The front bumper of our floor robot hangs on two steel arms, one on each chassis rail. We need the piece that gives each arm a firm seat on its rail.

Datum: the middle of the arm's two M8 × 16 screws. They lie level, 45 mm apart along the robot, and pass an arm 6.35 mm thick. The rail is a box-section steel tube, 40 wide, 80 high, wall 4, its corners rounded to 6 outside. Its outer side face is centred on the datum in height and ends 37.5 mm ahead of it. The arm can be set in or out to suit your piece.

Worst load: the drive pushes the robot against a wall with 1,360 N, rearward, 108 mm below the datum, and one side takes it all. The place is wet. The arm must come off for repair. 400 a year.

Nuts inside the rail would be awkward to hold, and its 4 mm wall gives an M8 screw only half a diameter of thread. A thicker plate welded to the rail solves both.

The screws reach 16 − 6.35 = 9.65 mm past the arm. In 12.7 mm plate they find 1.2 diameters of thread and stop short of the rail's wall.

The push turns the arm about the screws: 1,360 × 108 / 45 = 3,260 N up on one and down on the other, with 680 N rearward on each. That makes 3.3 kN a screw, which M8 in steel carries.

The pad is 74 × 56 mm. It runs 14.5 mm past each screw, ends half a millimetre short of the rail's end, and leaves 12 mm of rail above and below, the nearer 6 mm of it flat, for the weld. S235 welds to the rail without fuss. The blank is laser-cut, then drilled and tapped twice.

A plain plate would give the arm's screws nothing to hold in, so the pad has two M8 holes, at mid-height and 22.5 mm either side of its middle. They are drilled 6.8 mm through and tapped before the pad is welded on, while drill and tap can still run out at the back. The model shows each thread as a plain 8 mm bore.

The part in build123d (millimetres):

```python
"""Bumper pad, with two M8 holes for the arm's screws.

The origin is in line with the middle of the arm's screws: x runs along the robot, y up, and z = 0 lies on the rail.
"""

from collections import defaultdict
from build123d import *

P13 = 12.7
TAP_DRILL = {3: 2.5, 4: 3.3, 5: 4.2, 6: 5, 8: 6.8, 10: 8.5, 12: 10.2}
Z = Vector(0, 0, 1)
HOLES = defaultdict(list)


class Hole:
    """A tapped hole from a point along a way; its thread is drawn as a plain bore of the screw's diameter."""

    sink, flat = 0, False

    def __init__(self, at, along, d, depth, tap):
        self.at, self.along, self.d, self.depth, self.tap = at, along, d, depth, tap


def bores(piece):
    cutters = []
    for h in HOLES[piece]:
        r, core = h.d / 2, TAP_DRILL[h.d] / 2 if h.tap else h.d / 2
        mouth = [(h.sink / 2 + 1, -1), (r, h.sink / 2 - r)] if h.sink else [(r, -1)]
        thread = [(r, h.tap), (core, h.tap)] if h.tap else []
        outline = [(0, -1), *mouth, *thread, (core, h.depth), (0, h.depth + (0 if h.flat else 0.6 * core))]
        cutters.append(Solid.revolve(Face(Wire.make_polygon([(u, 0, v) for u, v in outline])), 360, Axis.Z).moved(Plane(h.at, z_dir=h.along).location * Rot(0, 0, 90)))
    return cutters


def drilled(piece, blank):
    with BuildPart() as p:
        add(blank)
        if HOLES[piece]:
            add(bores(piece), mode=Mode.SUBTRACT)
    return p.part


piece = "Bumper pad"
outline = RectangleRounded(74, 56, 4)
thickness = P13
for x in (-22.5, 22.5):  # drilled 6.8 and tapped M8, right through
    HOLES[piece].append(Hole(Vector(x, 0, thickness), -Z, 8, thickness + 4, thickness + 2))

with BuildPart() as p:
    extrude(outline, amount=thickness, dir=Z)

result = drilled(piece, p.part)
```
